A meter's radio is a plug-in board, and field staff slide it in by hand. Your part carries the board and guides it until its pins find their socket.

Origin: the board's centre, on its back face; the module moves toward −Y and Z points to the front. The board is 100 x 27 x 1.6 mm with parts up to 6 mm high on its back, and 3.2 mm holes at (−10, 9.3) and (14, −9.2) for 2.9 mm tapping screws. Six pins leave toward −Y at Z 2.9, with their tips at Y −24.7; the socket's mouth is at Y −18.7.

In the bay, two ribs along Y at X ±30 end at Z −8.4, where they are 1.4 mm wide and run from Y −9.4 to 12. Two rails, 2.4 mm wide at X ±51.2, have their undersides at Z 1.7 and reach from the wall to Y 4.3. A wall with a slot for the pins stands at Y −15.7, stops at Y 15.5, and screw towers beyond X ±55.8.

Plugging in takes about 10 N. The bay is dry but unvented, and the material must be flame retardant. We build 200,000 a year.

The pins must arrive in line, so the tray has to be guided in both directions before they touch. A moulded polycarbonate tray does this with its own shape: tough enough for handling, and flame retardant.

It is 104 x 31 mm with walls of 1.6 mm, which leaves the board about 0.4 mm all round. Its rim is flush with the board's front at Z 1.6. That is 0.1 mm under the rails, and clear below the pins.

The underside lies at Z −8.4 and rests on the ribs. Below it, two pairs of runners 1.6 mm deep stand astride the ribs with 1.8 mm between them, so sideways play is about 0.2 mm each way. They are 26 mm long, and 19 mm of that is on the ribs when the pins reach the socket. This keeps the tray's skew to about 1.1 degrees, or 0.4 mm at the pins' tips, which the socket's lead-in must take.

Inside, 6.8 mm remain behind the board for its parts. Two bosses with 2.4 mm pilot holes carry it and take the tapping screws.

Everything draws in one direction with 1 degree of draft on the walls, so the mould needs no slides. Rounded floor edges keep the walls even.

The part in FreeCAD (millimetres):

```python
"""Module tray, in the meter's coordinates: the board's centre, on its back face, is at (0, 189.7, 46.4)."""

import math
import FreeCAD as App
import Part
from FreeCAD import Vector

DRAFT = 1
RIB_DRAFT = 0.5
PILOT_D = 2.4
BOSS_D = 6
BOARD_Z = 46.4
BOARD_T = 1.6
BOARD_TOP = BOARD_Z + BOARD_T
TRAY, TRAY_Y, TRAY_Z, TRAY_WALL, GUIDE_X = (104, 31), 189.7, 38, 1.6, 30
MODULE_SCREWS = [(-10, 199), (14, 180.5)]


def taper(start, end, draft):
    return abs(end - start) * math.tan(math.radians(draft))


def plate(size, place, z, r, grow=0):
    """Wire of a rounded rectangle at height z; grow offsets it, corners included."""
    w, h = (s / 2 - r for s in size)
    x, y = place
    corners = [(w, h, 0), (-w, h, 90), (-w, -h, 180), (w, -h, 270)]
    arcs = [Part.makeCircle(r + grow, Vector(x + dx, y + dy, z), Vector(0, 0, 1), a, a + 90)
            for dx, dy, a in corners]
    edges = []
    for arc, following in zip(arcs, arcs[1:] + arcs[:1]):
        edges += [arc, Part.makeLine(arc.Vertexes[-1].Point, following.Vertexes[0].Point)]
    return Part.Wire(edges)


def pad(start, end, size, place, r, draft):
    """Extrudes a rounded plate from start to end; draft narrows it on the way."""
    return Part.makeLoft([plate(size, place, start, r),
                          plate(size, place, end, r, -taper(start, end, draft))], True, True)


def cove(shape, z, radius):
    """Rounds the edges at that height."""
    return shape.makeFillet(radius, [e for e in shape.Edges if abs(e.CenterOfMass.z - z) < 0.01])


def screw_bosses(body, root, top, places):
    height = top - root
    boss_r = (BOSS_D + height / 30) / 2
    pilot_r = PILOT_D / 2
    bosses = [Part.makeCone(boss_r, boss_r - taper(root, top, DRAFT), height, Vector(x, y, root))
              for x, y in places]
    pilots = [Part.makeCone(pilot_r - taper(top, root, RIB_DRAFT), pilot_r, height, Vector(x, y, root))
              for x, y in places]
    return body.multiFuse(bosses).removeSplitter().cut(pilots)


tray = cove(pad(BOARD_TOP, TRAY_Z, TRAY, (0, TRAY_Y), 2.5, DRAFT), TRAY_Z, 2)

inside = [s - 2 * TRAY_WALL for s in TRAY]
pocket = pad(BOARD_TOP, TRAY_Z + TRAY_WALL, inside, (0, TRAY_Y), 1, DRAFT)
tray = tray.cut(cove(pocket, TRAY_Z + TRAY_WALL, TRAY_WALL / 2))

# runners astride the base's guide ribs
runners = [Part.Face(plate((1.2, TRAY[1] - 5), (x, TRAY_Y), TRAY_Z, 0.5)).extrude(Vector(0, 0, -1.6))
           for x in (GUIDE_X - 1.5, GUIDE_X + 1.5, -GUIDE_X - 1.5, -GUIDE_X + 1.5)]
tray = tray.multiFuse(runners).removeSplitter()

tray = screw_bosses(tray, TRAY_Z, BOARD_Z, MODULE_SCREWS)

result = tray.removeSplitter()
Part.show(result)
```
